Cables of up to 4 mm leave a robot's closed deck at six places. Until a place is used it should stay shut against dust, and a user should be able to open it with a knife.

- Each place is a half-round bite of radius 9.5 mm in the straight edge of a 3.04 mm aluminium panel. A neighbouring edge stands 0.3 to 0.6 mm outside the panel's.
- Below the panel there is a pocket 1.7 mm deep, reaching at least 13 mm from the bite's centre, with an opening for the cable under it.
- Above the deck, keep under 4 mm so that payloads clear it.
- The part is pushed in by hand from the panel's edge before the panel is fitted, and must not rattle or fall out.
- 1,800 are needed a year.

It has to grip a panel edge, seal and be cut by hand, so it is rubber. EPDM ages well, and a simple compression mould opening square to the flat face suits 1,800 a year.

The shape is half a grommet. Its groove is 2.6 mm wide on a 3.04 mm panel, so the rubber pinches by 0.44 mm and holds without glue. The groove's mouth is ramped open to wider than the panel, so the edge finds its way in. Flanges of radius 12 cover the bite by 2.5 mm. The upper one stands 2.5 mm high with rounded edges; the lower one is 1.94 mm thick where it grips the panel's underside. That is 0.24 mm more than the pocket's 1.7 mm, so the pocket's floor squeezes it by an eighth when the panel is screwed down, which soft rubber allows.

A 1 mm skin closes the eye, thin enough to slit. The eye has a radius of 4.5 mm above the skin and flares to 8 mm below it, so a cable can bend away under the deck without a sharp edge.

A flat side that only ended at the panel's edge would not keep dust out: it would leave a slit of 0.3 to 0.6 mm to the neighbouring edge. So a flap covers that slit, 1 mm thick and 30 mm wide, moulded onto the skin and the upper flange. The flap lies on the deck, whose two edges are level, from 1 mm inside the panel's edge to 2 mm outside it. That is at least 1.4 mm past the slit. It is cut along with the skin. The skin lies just above the panel's top face, so that the two are one level sheet: over a lower skin, the flap would stand in the way of the mould's core for the eye. That leaves 1.5 mm of wall above the skin, so the eye's upper edge is rounded by 1 mm, and the flange's outer edge by 2 mm.

The model, in build123d:

```python
"""Cable plug. Half of a blind grommet; its skin and flap are slit when a cable has to pass."""

from build123d import *

PANEL_T = 3.04
PLUG_R, PLUG_NECK_R, PLUG_EYE_R, PLUG_H, PLUG_FOOT = 12, 9.5, 4.5, 2.5, 1.5
PLUG_GROOVE, PLUG_MOUTH, PLUG_RAMP = 2.6, 0.2, 0.8  # the groove pinches the panel, and opens at its mouth
PLUG_FLARE_R = 8
PLUG_SKIN, PLUG_FLAP_W, PLUG_FLAP_IN, PLUG_FLAP_OUT = 1, 30, 1, 2  # skin and flap are one sheet; the flap lies inside and outside the panel's edge

foot, lip = -PANEL_T - PLUG_FOOT, PLUG_R - PLUG_RAMP
with BuildPart() as plug:
    with BuildSketch(Plane.XZ) as profile:
        Polygon((0, 0), (PLUG_EYE_R, 0), (PLUG_FLARE_R, foot), (PLUG_R, foot), (PLUG_R, -PANEL_T - PLUG_MOUTH), (lip, -PLUG_GROOVE), (PLUG_NECK_R, -PLUG_GROOVE),
                (PLUG_NECK_R, 0), (lip, 0), (PLUG_R, PLUG_MOUTH), (PLUG_R, PLUG_H), (PLUG_EYE_R, PLUG_H), (PLUG_EYE_R, PLUG_SKIN), (0, PLUG_SKIN), align=None)
        fillet(profile.vertices().group_by(Axis.Y)[-1].sort_by(Axis.X)[-1], 2)
        fillet(profile.vertices().group_by(Axis.Y)[-1].sort_by(Axis.X)[0], 1)  # the eye's wall is only 1.5 high
    revolve(axis=Axis.Z.reverse(), revolution_arc=180)
    with Locations((0, -PLUG_FLAP_IN, 0)):  # flap over the slit to the neighbouring edge
        Box(PLUG_FLAP_W, PLUG_FLAP_IN + PLUG_FLAP_OUT, PLUG_SKIN, align=(Align.CENTER, Align.MIN, Align.MIN))

result = plug.part
```
